This is the fixed half of a hand-worked latch clamp: it carries the lever's pivot and both of its stops. Datum: centre of the flat mounting face, x pointing away from the pull.

- Mounting: four M10 socket screws, ISO 4762, on a 57 mm square.
- Pivot: a 12 mm pin across the base at x = −20.5, 31.5 mm up.
- Lever fork on that pin: slot 10 mm wide, two 6 mm cheeks, nose radius 12.
- Closed: the lever's foot lands around x = 17, 11 mm up.
- Open, swung 153.5° toward the pull: the slot's floor must come to rest on the base. That floor is 14.7 mm from the pivot, square to a line 21° above the closed lever's axis. The cheeks then pass 17 mm up, 16 mm ahead of the pivot.
- Nuts pass over the rear screws, down to 20.5 mm.

The pin pulls with 33.3 kN toward −x. Damp, oily air; 20,000 a year.

A tall lug on a wide plate suits investment casting, since milling it from solid would waste most of the block. I use 42CrMo4, tempered and zinc plated, and machine the underside, stop pad, holes, cheeks and pivot bore.

The plate is 85 × 78 × 10 mm. Its screw holes are recessed 3 mm, so the heads top out at 17 mm, 3.5 mm below the passing nuts.

The lug is 9.5 mm thick, which leaves 0.5 mm of play in the fork. Its thin part is most loaded 16 mm up, where it is 33 mm long: 33,300 × 15.5 / 1,700 mm³ = about 300 MPa. Below that it flares to 25 mm wide. The flare stops at 16 mm because the open cheeks pass 1 mm above it.

Both ends of the lug slope 13°, and the front one is the open stop. A pad 1 mm proud of the plate takes the closed lever.

The part in OpenSCAD (millimetres):

```openscad
// Base.

$fn = 96;

PLATE_W = 78;
PLATE_T = 10;
EDGE_R = 1;
ROUND_R = 1.5;
ROOT_R = 2;
HOLE_SPAN = 57;
HOLE_D = 11;
RECESS_D = 18;
RECESS_DEPTH = 3;
RECESS_R = 0.5;
HOLE_EDGE = 0.5;  // chamfer of the screw holes; on top it clears the fillet under a screw's head
RELIEF_W = 30;  // runs under the plate from end to end
RELIEF_DEPTH = 1;
BASE_L = 85;
BASE_CORNER = 4;
PIVOT_X = -20.5;
PIVOT_Z = 31.5;
LUG_R = 12.5;
LUG_T = 9.5;
LUG_SLOPE = 13;
FOOT_W = 25;
SHOULDER_W = 11.5;
SHOULDER_Z = 16;
PAD_X = 24;
PAD_L = 27;
PAD_W = 25;
PAD_Z = 11;
PAD_TAPER = 20;
PIVOT_D = 12;
ALONG_Y = [90, 0, 0];
EPS = 0.01;

function arc(x, y, r, start, sweep) =
    let (steps = ceil($fn * abs(sweep) / 360))
    [for (i = [0:steps]) let (a = start + sweep * i / steps) [x + r * cos(a), y + r * sin(a)]];

function flip(points) = [for (i = [len(points) - 1:-1:0]) [-points[i].x, points[i].y]];

// Where a lug stands on its plate: the fillet beside a face that rises at `angle` from x,
// with its foot sunk into the plate.
function root(x, angle) =
    let (reach = x + ROOT_R * tan(angle / 2))
    concat([[reach, PLATE_T - ROOT_R]], arc(reach, PLATE_T + ROOT_R, ROOT_R, 270, -angle));

module slab(length, width, height, corner) {
    hull()
        for (x = [-1, 1], y = [-1, 1])
            translate([x * (length / 2 - corner), y * (width / 2 - corner), 0])
                rotate_extrude()
                    polygon(concat(
                        [[0, 0], [corner, 0]],
                        arc(corner - EDGE_R, height - EDGE_R, EDGE_R, 0, 90),
                        [[0, height]]
                    ));
}

// A hole chamfered at both ends, with the recess for a screw's head above it.
module recessed_hole() {
    floor_z = PLATE_T - RECESS_DEPTH;
    rotate_extrude()
        polygon(concat(
            [
                [0, -EPS],
                [HOLE_D / 2 + HOLE_EDGE, -EPS],
                [HOLE_D / 2 + HOLE_EDGE, 0],
                [HOLE_D / 2, HOLE_EDGE],
                [HOLE_D / 2, floor_z - HOLE_EDGE],
                [HOLE_D / 2 + HOLE_EDGE, floor_z]
            ],
            arc(RECESS_D / 2 - RECESS_R, floor_z + RECESS_R, RECESS_R, 270, 90),
            [[RECESS_D / 2, PLATE_T + EPS], [0, PLATE_T + EPS]]
        ));
}

// What the plate loses: four recessed holes and the relief underneath.
module mounting(length, span) {
    for (x = [-1, 1], y = [-1, 1])
        translate([x * span / 2, y * HOLE_SPAN / 2, 0])
            recessed_hole();
    translate([-length / 2 - EPS, -RELIEF_W / 2, -EPS])
        cube([length + 2 * EPS, RELIEF_W, RELIEF_DEPTH + EPS]);
}

module lug_side() {
    drop = PIVOT_Z + LUG_R * sin(LUG_SLOPE) - PLATE_T;
    run = drop * tan(LUG_SLOPE);
    side = root(LUG_R * cos(LUG_SLOPE) + run, 90 - LUG_SLOPE);
    crown = arc(0, PIVOT_Z, LUG_R, LUG_SLOPE, 180 - 2 * LUG_SLOPE);
    translate([PIVOT_X, 0])
        polygon(concat(side, crown, flip(side)));
}

// its flared foot and flat cheeks
module lug_front() {
    slope = atan2(SHOULDER_Z - PLATE_T, (FOOT_W - SHOULDER_W) / 2);
    side = concat(
        root(FOOT_W / 2, slope),
        [
            [SHOULDER_W / 2, SHOULDER_Z],
            [LUG_T / 2, SHOULDER_Z],
            [LUG_T / 2, 2 * PIVOT_Z - SHOULDER_Z]
        ]
    );
    polygon(concat(side, flip(side)));
}

module lug() {
    intersection() {
        rotate(ALONG_Y)
            linear_extrude(2 * FOOT_W, center = true)
                lug_side();
        rotate([90, 0, 90])
            linear_extrude(2 * BASE_L, center = true)
                lug_front();
    }
}

module stop_pad() {
    height = PAD_Z - PLATE_T;
    translate([PAD_X, 0, PLATE_T])
        hull()
            for (x = [-1, 1], y = [-1, 1])
                translate([x * (PAD_L / 2 - ROUND_R), y * (PAD_W / 2 - ROUND_R), 0])
                    cylinder(h = height, r1 = ROUND_R, r2 = ROUND_R - height * tan(PAD_TAPER));
}

difference() {
    union() {
        lug();
        slab(BASE_L, PLATE_W, PLATE_T, BASE_CORNER);
        stop_pad();
    }
    mounting(BASE_L, HOLE_SPAN);
    translate([PIVOT_X, 0, PIVOT_Z])
        rotate(ALONG_Y)
            cylinder(h = LUG_T + 2 * EPS, d = PIVOT_D, center = true);
}
```
